Design the bolt that locks a rack cover onto two fixed steel hooks. 100,000 a year.

Datum: the bolt's top plane, above the driving finger's tip at rest; x outboard.

- Hooks: y ±16.3 to ±17.8, undersides z 0, noses x 19.2, throats x 16.0, open outboard. They can sit 0.9 mm off along x, 0.3 along y. Their 30° ramps push the bolt outboard as the cover goes on.
- Load: 28 N down on each side from the hooks.
- Support: a plate at z −3, 31.6 wide, with guide ribs 18.0 apart and a 15.8 × 7 window centred at x 1.9. Two ribs above, at y ±6 from x 7.1 outboard, hold the bolt down at z 0.2 against the push of the ramps.
- Finger: round tip 3 across, up to 2.6 thick, centred at z −10.4. It widens upward by 8° a side, leans 7° each way and drives the bolt 3.8 outboard.
- Spring post: 9 across, at x −15.8.
- Room: x 24.5 when driven out, y ±19.3.
- No grease.

Dry sliding on plastic and steel points to acetal, and the shape suits a straight-pull injection mould.

A flat stem 17.6 mm wide and 3 thick runs between the guide ribs with 0.2 mm a side. Its tail is forked 10 mm wide to pass the spring post. At the front a cross bar, 37.2 mm long and 3 × 3 in section, reaches past the plate and under both hooks. It laps them by 2 mm. With 0.9 of float and 0.3 of finger play, 0.8 is left; driven out, it clears them by 0.6.

30° ramps under the bar's ends match the hooks. The weakest section is there: 28 N × 1.55 mm / 2.34 mm³ = 19 MPa, against about 65 at yield.

The finger stands in a funnel hanging through the window. Its waist is 3.3 mm for the 3 mm tip. Its sides flare 17°, because the finger's taper and lean add up to 15°.

The part in CadQuery (millimetres):

```python
"""Slider. The latch's bolt. Its origin is in its top face, over the finger's tip"""

from math import radians, tan
import cadquery as cq

DEPTH, SLOPE, EDGE_R = 33, 12, 0.5
DRAFT = 1
PLAY = 0.2
COLUMN_PITCH = 5.65
FLAT_COLUMNS = 30
PIVOT_U = 46
PIVOT_DEPTH = 5
PIN_PLAY = 0.15
FINGER_L = 15.6
FINGER_R = 1.5
STROKE = 14  # degrees
SLIDER_X, SLIDER_W, SLIDER_T, TAIL_X, TAIL_GAP = 190, 17.6, 3, 204, 10
BAR_X = 231.6
BAR_L = 3
BAR_W = 37.2
RAMP = 30
LAND = 0.5
WELL_W = 3.2
WELL_WALL = 1.6
WELL_FLARE = 17
WELL_LAND = 1.2
RETAINER_Z = 10.5
RETAINER_W = 31.6
CREASE = (FLAT_COLUMNS + 0.5) * COLUMN_PITCH
END_FACE = cq.Location((CREASE, 0, DEPTH), (0, SLOPE, 0))
PIVOT = END_FACE * cq.Location((PIVOT_U, 0, -PIVOT_DEPTH))
FINGER_LEAN = SLOPE - STROKE / 2  # the finger hangs plumb at half stroke
FINGER_TIP = PIVOT * cq.Location((0, 0, 0), (0, -FINGER_LEAN, 0)) * cq.Location((0, 0, -FINGER_L))
TIP_X, _, TIP_Z = FINGER_TIP.toTuple()[0]
SLIDER_Z = RETAINER_Z + SLIDER_T
FROM_LEFT = (False, True)


def blade(profile, width):
    """A profile in the XZ plane, drawn to a width that narrows below z = 0."""
    bottom = min(z for _, z in profile)
    top_y = width / 2
    bottom_y = top_y + bottom * tan(radians(DRAFT))
    length = max(abs(x) for x, _ in profile) + 1
    plate = cq.Workplane("XZ").polyline(profile).close().extrude(width / 2, both=True)
    taper = (
        cq.Workplane("YZ")
        .polyline([(-top_y, 0), (-bottom_y, bottom), (bottom_y, bottom), (top_y, 0)])
        .close()
        .extrude(length, both=True)
    )
    return plate.intersect(taper)


def well(wall=0):
    """The slider's funnel for the finger, or with a wall its outside"""
    waist, z = FINGER_R + PIN_PLAY + wall, TIP_Z - SLIDER_Z
    side = [(waist, z - WELL_LAND), (waist, z), (waist - z * tan(radians(WELL_FLARE)), 0)]
    profile = side + [(-x, z) for x, z in side[::-1]]
    return blade(profile, WELL_W + 2 * wall)


# stem, forked round the spring, and cross bar
slider = (
    cq.Workplane("XY", origin=(-TIP_X, 0, 0))  # here x counts from the middle of the cover
    .moveTo(SLIDER_X, 0)
    .rect(BAR_X - SLIDER_X, SLIDER_W, centered=FROM_LEFT)
    .extrude(-SLIDER_T)
    .moveTo(SLIDER_X, 0)
    .rect(TAIL_X - SLIDER_X, TAIL_GAP, centered=FROM_LEFT)
    .cutBlind(-SLIDER_T)
    .moveTo(BAR_X, 0)
    .rect(BAR_L, BAR_W, centered=FROM_LEFT)
    .extrude(-SLIDER_T)
    .edges("|Z")
    .fillet(EDGE_R)
)

# ramps on the bar's ends, which stand out beyond the plate
x, run = BAR_X - TIP_X, (SLIDER_T - LAND) * tan(radians(RAMP))
for side in (-1, 1):
    ramp = (
        cq.Workplane("XZ")
        .workplane(offset=side * (RETAINER_W / 2 - PLAY))
        .polyline([(x, -SLIDER_T), (x + run, -SLIDER_T), (x, -LAND)])
        .close()
        .extrude(side * BAR_L)
    )
    slider = slider.cut(ramp)

result = slider.union(well(WELL_WALL)).cut(well())
```
